A floor robot parks over a dock and charges through two contacts in its underside. Design one contact. Heights are from the floor.

- The opening in the plastic underside is 15.4 mm square; its outer face is at 12 mm.
- The dock's sprung pin works from 9 to 14 mm high, and the robot parks within about 6 mm of the right place.
- Fixing: two bosses inside, 13 mm ahead of and behind the opening's centre, with tops at 19.5 mm. They take 2.2 mm screws from above.
- A wire is soldered on inside. 0.6 A at 15 V.
- Wet floors, and thousands of sliding contacts.
- 200,000 a year.

The contact face must lie outside the plastic while its screws are 8 mm higher, inside. A strip bent to a hat section joins the two levels in one piece. Its face is 15 mm square, which covers the parking error, and lies at 11.5 mm, 0.5 mm proud of the underside, so the pin, which slides in along the plastic, is pressed down there and bears on metal.

Two legs rise to flanges at 19.5 to 20 mm, each with a 2.5 mm hole over its boss. The front flange also takes the solder joint, away from the sliding face.

Steel 0.5 mm thick is stiff enough in this shape, cheap, and carries 0.6 A easily. At 200,000 a year a progressive die cuts, pierces and bends it. The bends have a 0.5 mm inside radius. Nickel plating, 20 µm thick, resists water and wear and takes solder. It goes on after bending, so that it covers the cut edges too; a coat under 10 µm has pores, through which wet steel rusts.

The part in FreeCAD (millimetres):

```python
"""Charging plate. A hat section: the pad, two legs and two screwed flanges; its lead is soldered to the front one."""

import math
import FreeCAD as App
import Part
from FreeCAD import Vector

SMALL = 2.2
CLEAR = {SMALL: 2.5}
PLATE = 15
PLATE_T = 0.5
PLATE_Z = (11.5, 20)
PLATE_SCREW = 13


def outline(x, *corners):
    """A polygon; a corner's third number is its radius. It lies across the x axis, its corners are square."""
    points = [Vector(x, c[0], c[1]) for c in corners]
    bends = []
    for i, (corner, p) in enumerate(zip(corners, points)):
        r = corner[2] if len(corner) == 3 else 0
        back = (points[i - 1] - p).normalize()
        ahead = (points[(i + 1) % len(points)] - p).normalize()
        middle = p + (back + ahead) * (r * (1 - math.sqrt(0.5)))
        bends.append((r, p + back * r, middle, p + ahead * r))
    edges = []
    for (r, start, middle, end), following in zip(bends, bends[1:] + bends[:1]):
        if r:
            edges.append(Part.Arc(start, middle, end).toShape())
        edges.append(Part.LineSegment(end, following[1]).toShape())
    return Part.Face(Part.Wire(edges))


PLATE_FLANGE = PLATE_SCREW + 3.5

(low, high), half, t = PLATE_Z, PLATE / 2, PLATE_T
side = [(half, low, 2 * t), (half, high - t, t), (PLATE_FLANGE, high - t), (PLATE_FLANGE, high), (half - t, high, 2 * t), (half - t, low + t, t)]
other = [(-c[0], *c[1:]) for c in reversed(side)]
plate = outline(-half, *side, *other).extrude(Vector(PLATE, 0, 0))
for y in (PLATE_SCREW, -PLATE_SCREW):
    plate = plate.cut(Part.makeCylinder(CLEAR[SMALL] / 2, high - low + 1, Vector(0, y, low)))

result = plate
Part.show(result)
```
